This piece is the visible disc and bearing hub of a free-running track wheel, 6,000 a year. z = 0 is the wheel's outer face, positive outward.

Two 684 bearings (4 x 9 x 4 mm) turn on a fixed M4 screw, at z -14.2 to -18.2 and z -29.2 to -33.2. A 7 mm sleeve lies between their inner rings. The screw's 7 mm head sits outside the first bearing and is reached from the front. Tightening it must not load the balls.

A tyre and a back wheel are cemented on:
- Tyre: recess 41 mm across, ledge at z -2.6; bore 13.24 mm at z -5.15, narrowing to 12.75 at z -19.2.
- Back wheel: bore 12.73 mm at z -19.8, narrowing to 12.27 at z -33.2, where its lip stops you.

The wheel carries 14.5 N and 8.7 N sideways at the floor. Indoor dust; straight-pull moulds only.

Both bearings belong in one piece, so that no cemented joint can put them out of line. I mould disc and hub together in ABS.

The outer bearing seats against a shoulder from the front, and the inner one goes in from the back, so each seat releases along the mould's pull. The seats are 9.24 mm across with ribs standing in to 8.91. Only the ribs' edges flatten, and the hub's wall is hardly stretched.

Six ribs hold the outer bearing. Three hold the inner one, which has 0.2 mm of end float and can slide. The screw therefore clamps the inner rings against the sleeve and does not squeeze the balls across the hub. The shoulder's 7.6 mm bore clears the sleeve.

Outside, the hub tapers by 1° to suit the tyre and back wheel. The disc is 40 mm across and dished, 1.8 mm thick by the hub and thinning to 1.5 mm near the rim. It rests on the tyre's ledge, with 0.5 mm all round for the gate's stub. The six small bolt heads are decoration.

CAD program (FreeCAD, mm):

```python
"""Idler face. The dished grey disc, with the hub that holds both 684 bearings."""

import math
import FreeCAD as App
import Part
from FreeCAD import Vector

DRAFT, EDGE, COVE = 1.0, 0.3, 0.5
WALL = 1.8
IDLER_Y = 84.5
FACE_D = 40.0
FACE_Z, DISH_R, DISH_Z, BOSS_D, BOSS_Z, MOUTH_D = -0.8, 10.0, -3.2, 15.8, -2.6, 9.5
DUMMY_BOLTS, DUMMY_BOLT_D, DUMMY_BOLT_R = 6, 1.7, 6.5
SHOULDER_D = 7.6
CRUSH_RIBS, FLOAT_RIBS, CRUSH, RIB_ROOM = 6, 3, 0.045, 0.12  # how far a rib's edge is flattened, and the gap between the ribs
END_FLOAT = 0.2  # the inner bearing slides in its ribs at about 25 N, so that the axle screw cannot clamp the balls across the hub
LAND = 2.9  # the undrafted part of a crush rib
BEARING_D = 9.0
BEARING_W = 4.0
SLEEVE_L = 11.0
WASHER_T = 0.8
CHANNEL_W = 79.0
AXLE_HEAD_Y = CHANNEL_W / 2 + WASHER_T + 2 * SLEEVE_L + 2 * BEARING_W
SEAT_Z = AXLE_HEAD_Y - IDLER_Y
HUB_END_Z = SEAT_Z - 2 * BEARING_W - SLEEVE_L
IDLER_HUB_R = MOUTH_D / 2 + WALL
ORIGIN, AXIS = Vector(0, 0, 0), Vector(0, 0, 1)


def lean(height, degrees=DRAFT):
    """How far a drafted wall moves over its height."""
    return abs(height) * math.tan(math.radians(degrees))


def outline(points):
    """A closed polygon."""
    return Part.Face(Part.makePolygon(points + points[:1]))


def turned(points):
    """A profile of (radius, z) points revolved about z."""
    return outline([Vector(r, 0, z) for r, z in points]).revolve(ORIGIN, AXIS, 360)


def idler_hub(z):
    """The radius of the face's drafted hub, on which the tyre and the back wheel are cemented."""
    return IDLER_HUB_R - lean(z - DISH_Z + WALL)


rim, ring = FACE_D / 2, BEARING_D / 2
seat, shoulder, stop = ring + RIB_ROOM, SEAT_Z - BEARING_W, HUB_END_Z + BEARING_W + END_FLOAT

high = RIB_ROOM + CRUSH + 0.1
wedge = [(ring - CRUSH, 0), (seat + 0.1, -high), (seat + 0.1, high)]
rib = outline([Vector(x, y, shoulder) for x, y in wedge]).extrude(Vector(0, 0, BEARING_W))
lead_in = [(0, shoulder + LAND), (ring - CRUSH, shoulder + LAND), (seat + 0.1, SEAT_Z), (0, SEAT_Z)]
rib = rib.cut(outline([Vector(x, -1, z) for x, z in lead_in]).extrude(Vector(0, 2, 0)))

face = turned([
    (MOUTH_D / 2, BOSS_Z), (BOSS_D / 2 - 0.2, BOSS_Z), (BOSS_D / 2, DISH_Z), (DISH_R, DISH_Z),
    (rim, FACE_Z), (rim, FACE_Z - WALL + EDGE), (rim - EDGE, FACE_Z - WALL), (rim - 1, FACE_Z - WALL),
    (DISH_R, DISH_Z - WALL), (IDLER_HUB_R, DISH_Z - WALL),
    (idler_hub(HUB_END_Z + EDGE), HUB_END_Z + EDGE), (idler_hub(HUB_END_Z) - EDGE, HUB_END_Z),
    (seat + EDGE, HUB_END_Z), (seat + lean(BEARING_W), stop - BEARING_W), (seat, stop),
    (SHOULDER_D / 2 + 0.1, stop), (SHOULDER_D / 2, shoulder), (seat, shoulder),
])
hub_root = [e for e in face.Edges if isinstance(e.Curve, Part.Circle)
            and abs(e.Curve.Radius - IDLER_HUB_R) < 1e-4
            and abs(e.Curve.Center.z - (DISH_Z - WALL)) < 1e-4]
face = face.makeFillet(COVE, hub_root)

details = [rib.rotated(ORIGIN, AXIS, i * 360 / CRUSH_RIBS) for i in range(CRUSH_RIBS)]
float_rib = rib.mirror(Vector(0, 0, (shoulder + stop) / 2), AXIS)
details += [float_rib.rotated(ORIGIN, AXIS, i * 360 / FLOAT_RIBS) for i in range(FLOAT_RIBS)]
for i in range(DUMMY_BOLTS):
    angle = math.radians(50 + i * 360 / DUMMY_BOLTS)
    place = Vector(DUMMY_BOLT_R * math.cos(angle), DUMMY_BOLT_R * math.sin(angle), BOSS_Z)
    details.append(Part.makeCone(DUMMY_BOLT_D / 2, DUMMY_BOLT_D / 2 - 0.2, 0.7, place))

result = face.multiFuse(details).removeSplitter()
Part.show(result)
```
